Users change a glass syringe by hand, and a small latch keeps its barrel in two open saddles. The barrel is 6.6 mm across. Its flange already holds it lengthwise, so the latch only stops it falling forward.

Seen from the front, with the pivot as origin, the barrel's axis runs vertically 7.6 mm to the right. Its front touches the plane that the latch turns on. The pivot is a shoulder screw, 4 mm across and 6 long, with a thin spring washer under its head. Shut, the latch points right, onto a stop 3 mm below the pivot's height. Open, it points up, against a stop 3 mm left of the pivot. That stop ends in a fixed round nose, 2.2 mm across where the latch meets it, 8.3 mm from the pivot at 135 degrees.

It must stay shut by itself, yet open and shut with under 2.5 N, since a harder push down would move the unpowered slide. Expect solvent vapour. 4,000 a year.

The latch needs a spring, a bearing and an arm. In acetal one moulding does all three, since it flexes repeatedly and turns freely on steel.

The arm is 6 mm wide and 2.8 thick, and reaches 13.6 mm, past the barrel's far side. A tab at its end stands 9 mm high for a fingertip.

A curved finger, 1 mm thick at 5.75 mm radius, runs round the pivot and ends in a 2.4 mm bump. On opening, the bump has to pass the fixed nose and gives 0.5 mm. Over about 10 mm of free length, the strain is roughly 3 x 1 x 0.5 / (2 x 10²) = 0.75%, easy for acetal. I estimate 2 N at the tab, opening or shutting, to be tested.

The hub is 5.3 mm thick on the 6 mm shoulder, which leaves 0.7 mm for the spring washer. Its friction steadies the latch when open. All walls rise from one flat back, so the tool is a plain two-part one.

The part in build123d (millimetres):

```python
"""Latch. About its pivot; z runs to the front."""

import math
from build123d import *

DRAFT = 0.6  # mouldings, degrees
SADDLES_Z = (64, 100)
LATCH_AT, LATCH_T, LATCH_W = (-7.6, SADDLES_Z[1]), 5.3, 6
FINGER_R = 5.75
FINGER_T = 1
BUMP_D = 2.4
BUMP_AT = (6.5, 122)


def level(z):
    """Sketch in x, y; depth runs up."""
    return Plane.XY.offset(z)


def polar(r, angle):
    return r * math.cos(math.radians(angle)), r * math.sin(math.radians(angle))


def outline(*points):
    """A face through points; (u, v, r) is reached by an arc, clockwise for a positive r."""
    with BuildSketch() as sketch:
        with BuildLine():
            for a, b in zip(points, points[1:] + points[:1]):
                if len(b) == 3:
                    RadiusArc(a[:2], b[:2], b[2])
                else:
                    Line(a[:2], b)
        make_face()
    return sketch.sketch


def oblong(u0, u1, v0, v1, r=0):
    with BuildSketch() as sketch:
        with Locations(((u0 + u1) / 2, (v0 + v1) / 2)):
            RectangleRounded(u1 - u0, v1 - v0, r) if r else Rectangle(u1 - u0, v1 - v0)
    return sketch.sketch


def discs(d, *centres):
    with BuildSketch() as sketch:
        with Locations(*centres or [(0, 0)]):
            Circle(d / 2)
    return sketch.sketch


def prism(plane, shape, depth, taper=0):
    """A sketch extruded from its plane; with a taper it narrows on its way (widens, if negative)."""
    with BuildPart() as solid:
        with BuildSketch(plane):
            add(shape)
        extrude(amount=depth)
    if not taper:
        return solid.part
    neutral = plane if depth > 0 else plane.reverse()
    return Part([each.draft(each.faces() - each.faces().filter_by(plane), neutral, taper) for each in solid.solids()])


def pad(plane, shape, depth, taper=0):
    add(prism(plane, shape, depth, taper))


def pocket(plane, shape, depth, taper=0):
    add(prism(plane, shape, depth, taper), mode=Mode.SUBTRACT)


def band(r, width, start, arc):
    """A stretch of a ring."""
    a, b, mid = r - width / 2, r + width / 2, start + arc / 2
    return outline(polar(b, start), (*polar(b, mid), -b), (*polar(b, start + arc), -b), polar(a, start + arc), (*polar(a, mid), a), (*polar(a, start), a))


reach = 6 - LATCH_AT[0]
with BuildPart() as latch:
    pad(level(0), oblong(0, reach, -LATCH_W / 2, LATCH_W / 2), 2.8)
    pad(level(0), discs(7.8), LATCH_T, DRAFT)
    pad(level(0), oblong(reach - 2.2, reach, -LATCH_W / 2, LATCH_W / 2), 9, DRAFT)  # finger tab
    pad(level(0), band(FINGER_R, FINGER_T, 0, BUMP_AT[1]) + band(FINGER_R - 1, FINGER_T + 2, 0, 20), LATCH_T, DRAFT)  # a spring finger, whose bump holds the latch shut
    pad(level(0), discs(BUMP_D, polar(*BUMP_AT)), LATCH_T, DRAFT)
    pocket(level(0), discs(4.2), LATCH_T)

result = latch.part
```
